Two of these per robot, 2,000 a year, meet the sprung fingers of a charging dock several times a day: 24 V, 6 A, 20 N each.

The dock needs a flat face of at least 30 x 4.5 mm. The contact's back lies on an insulating block. From there, M3 screws 24 mm apart, level and evenly about the middle, reach up to 5 mm into it; round one of them a brass spacer 4.5 mm across presses on the back and takes the current.

A plastic cover slides over the contact from the front. Its opening is 38 x 7 mm with 2.3 mm corner radii, and its outer face lies 10.5 mm ahead of the block. The contact must stand at least 2 mm proud of that face, but no more than 15 mm ahead of the block. No screw may show in front. Expect mopped floors and damp air.

Brass C360 carries 6 A without warming in a bar this thick and cuts easily, so the contact is milled from flat bar. A 5 µm nickel plating keeps the face from tarnishing in damp air.

The face is 37 x 6 mm, which leaves 0.5 mm all round in the cover's opening, and its corners have a 1.8 mm radius to follow the opening's. A 0.4 mm chamfer round the front leads the dock's fingers on and still leaves 36 x 5 mm flat.

At 13 mm deep, it stands 2.5 mm proud of the cover.

Both M3 holes are tapped from behind and blind, so the face stays whole. They have 7 mm of thread for screws that reach 5 mm, and 4.8 mm of solid brass remains in front. Of that, 0.5 mm may wear away before the contact stands less than 2 mm proud of the cover; then it must be replaced. Above and below each thread there is 1.5 mm of metal.

The model, in OpenSCAD:

```openscad
// Charging contact. Its back, which lies on the block, is z = 0; z points to the front and y up.

$fn = 96;

CONTACT = [37, 6, 13];
CONTACT_R = 1.8;
CONTACT_PITCH = 24;
SIDES = [1, -1];

CONTACT_THREAD = 7;
CONTACT_CHAMFER = 0.4;

eps = 0.01;

module contact_body() {
    hull()
        for (sx = SIDES, sy = SIDES)
            translate([sx * (CONTACT[0] / 2 - CONTACT_R), sy * (CONTACT[1] / 2 - CONTACT_R), 0]) {
                cylinder(r = CONTACT_R, h = CONTACT[2] - CONTACT_CHAMFER);
                cylinder(r = CONTACT_R - CONTACT_CHAMFER, h = CONTACT[2]);
            }
}

module threaded_hole() {
    translate([0, 0, -eps]) {
        cylinder(r = 1.5, h = CONTACT_THREAD + eps);  // M3
        cylinder(r = 1.25, h = CONTACT_THREAD + 1.2 + eps);
    }
}

difference() {
    contact_body();
    for (s = SIDES)
        translate([s * CONTACT_PITCH / 2, 0, 0])
            threaded_hole();
}
```
